When a serving robot nudges a wall, its sliding skirt trips a switch and then lands on two rubber buffers. This part holds the buffers and leads the blow into the base plate; one is needed at each end of the robot.

Datum: the floor at the robot's middle, x toward the end in question.

- Base plate: underside at z 96, with M6 threads at x 208, y -36, 0 and 36.
- Buffers: 25 mm across, 15 mm long, each on an M6 × 10 stud. They must point outward at y ±36, z 56, with their feet at x 231.
- Skirt: its floor's upper face is at z 38.
- Caster wheels, at the tighter end, sweep up to 60 mm from x 168, y ±105, below z 75.
- Load: the loaded robot, 82 kg, meets a wall at 0.3 m/s. Take 1,500 N inward, shared by both buffers.
- Wet floors; mopped daily.
- 2,000 a year.

The buffers hang 40 mm below the plate and push inward, so the part is a bracket in bending. A single angle from 5 mm S235, laser-cut and bent once, does it, zinc-plated against mop water.

The web is 104 mm wide and takes both buffers. Just under the flange the moment is 1,500 N × 35 mm = 52.5 N m. With Z = 104 × 5² / 6 = 433 mm³ that gives 121 MPa. Along the flange's screw line the holes leave 84 mm of width, and the stress rises to about 160 MPa, against a yield of 235.

The flange runs inward from the web, and its inner edge lies 13 mm beyond the screws. The blow presses this edge up against the plate, so the three screws share 1,500 × 40 / 13 = 4.6 kN, about 1.5 kN each, well within an M6.

The buffers' studs screw straight into the 5 mm web, tapped M6, so no nuts are needed behind it. The web ends at z 43, 5 mm above the skirt's floor.

The model, in CadQuery:

```python
"""Bumper stop."""

import cadquery as cq

SIDES = (1, -1)
CLEAR = {3: 3.4, 4: 4.5, 5: 5.5, 6: 6.6, 8: 9}  # ISO 273 clearance holes
BUMPER_Z = 56
BUMPER_T = 5
END_STOP_X = 231
END_STOP_HALF = 52
END_SCREW_X = 208
END_BUFFER_Y = 36
PLATE_Z = 96

END_SCREWS = [(END_SCREW_X, k * END_BUFFER_Y) for k in (-1, 0, 1)]

t = BUMPER_T
stop = (
    cq.Workplane("XZ")
    .polyline([
        (END_SCREW_X - 13, PLATE_Z),
        (END_STOP_X, PLATE_Z),
        (END_STOP_X, BUMPER_Z - 13),
        (END_STOP_X - t, BUMPER_Z - 13),
        (END_STOP_X - t, PLATE_Z - t),
        (END_SCREW_X - 13, PLATE_Z - t),
    ])
    .close()
    .extrude(END_STOP_HALF, both=True)
)

# a sheet bent square, with an inner radius of one thickness
stop = stop.edges(cq.selectors.NearestToPointSelector((END_STOP_X, 0, PLATE_Z))).fillet(2 * t)
stop = stop.edges(cq.selectors.NearestToPointSelector((END_STOP_X - t, 0, PLATE_Z - t))).fillet(t)

stop = (
    stop
    .copyWorkplane(cq.Workplane("XY", origin=(0, 0, PLATE_Z)))
    .pushPoints(END_SCREWS)
    .hole(CLEAR[6], t)
    .copyWorkplane(cq.Workplane("YZ", origin=(END_STOP_X, 0, BUMPER_Z)))
    .pushPoints([(s * END_BUFFER_Y, 0) for s in SIDES])
    .hole(6, t)
)

result = stop
```
